- The grip by which one hand draws a 5 kg fan tray out of a switch and carries it.
- Datum: the front panel's outer face, 43.6 high.
- Two M4 screws come through from behind, 117 apart at mid-height, and stand 7.8 mm out of the face.
- Pull: 200 N straight out.
- The tray may be held out level, which puts 9.6 N·m on the two fixings together.
- Nothing may stand more than 45 mm out of the face.
- A whole hand must fit, without sharp edges.
- Indoor use, handled often. 3,000 a year.

A U bent from one bar needs no joints. The section is 8 × 15 with 3 mm edge radii. The 15 stands upright, because holding the tray level bends the legs that way: 4,800 N·mm at each foot, over the 250 mm³ that the edge radii and the screw hole leave of 8 × 15² / 6 = 300 mm³, is 19 MPa. The straight pull gives about 40 MPa in the grip.

Aluminium 6063 is bent soft and then aged to T6. The centre-line radius is 15, nearly twice the bar's 8 mm depth, which keeps the outside of the bend from cracking.

The grip stands 37 mm out, with 29 mm behind it for fingers and 109 between the legs. The legs stay straight for 18 mm, so the holes, tapped 10 deep and drilled 13, lie clear of the bends. Powder coating protects it from wear.

The model, in FreeCAD:

```python
"""Handle."""

import math

import FreeCAD as App
import Part
from FreeCAD import Vector

M4 = 4
HANDLE_SPAN, HANDLE_OUT, HANDLE_R, HANDLE_W, HANDLE_H, HANDLE_EDGE_R = 117, 33, 15, 8, 15, 3
HANDLE_TAP, HANDLE_DRILL = 10, 13

half = HANDLE_SPAN / 2
bend_x = HANDLE_OUT - HANDLE_R
bend_y = half - HANDLE_R
mid = HANDLE_R * math.sqrt(0.5)
path = Part.Wire([
    Part.LineSegment(Vector(0, -half, 0), Vector(bend_x, -half, 0)).toShape(),
    Part.Arc(
        Vector(bend_x, -half, 0),
        Vector(bend_x + mid, -bend_y - mid, 0),
        Vector(HANDLE_OUT, -bend_y, 0),
    ).toShape(),
    Part.LineSegment(Vector(HANDLE_OUT, -bend_y, 0), Vector(HANDLE_OUT, bend_y, 0)).toShape(),
    Part.Arc(
        Vector(HANDLE_OUT, bend_y, 0),
        Vector(bend_x + mid, bend_y + mid, 0),
        Vector(bend_x, half, 0),
    ).toShape(),
    Part.LineSegment(Vector(bend_x, half, 0), Vector(0, half, 0)).toShape(),
])

# rectangle through the corner centres, grown by the edge radius
y = HANDLE_W / 2 - HANDLE_EDGE_R
z = HANDLE_H / 2 - HANDLE_EDGE_R
core = Part.makePolygon([
    Vector(0, -half - y, -z),
    Vector(0, -half + y, -z),
    Vector(0, -half + y, z),
    Vector(0, -half - y, z),
    Vector(0, -half - y, -z),
])
section = Part.Face(core).makeOffset2D(HANDLE_EDGE_R).Faces[0].OuterWire
handle = path.makePipeShell([section], True, False, 1)

holes = []
for hole_y in (-half, half):
    holes.append(Part.makeCylinder(M4 / 2, HANDLE_TAP, Vector(0, hole_y, 0), Vector(1, 0, 0)))
    holes.append(Part.makeCylinder(3.3 / 2, HANDLE_DRILL, Vector(0, hole_y, 0), Vector(1, 0, 0)))
for hole in holes:
    handle = handle.cut(hole)

result = handle.removeSplitter()
Part.show(result)
```
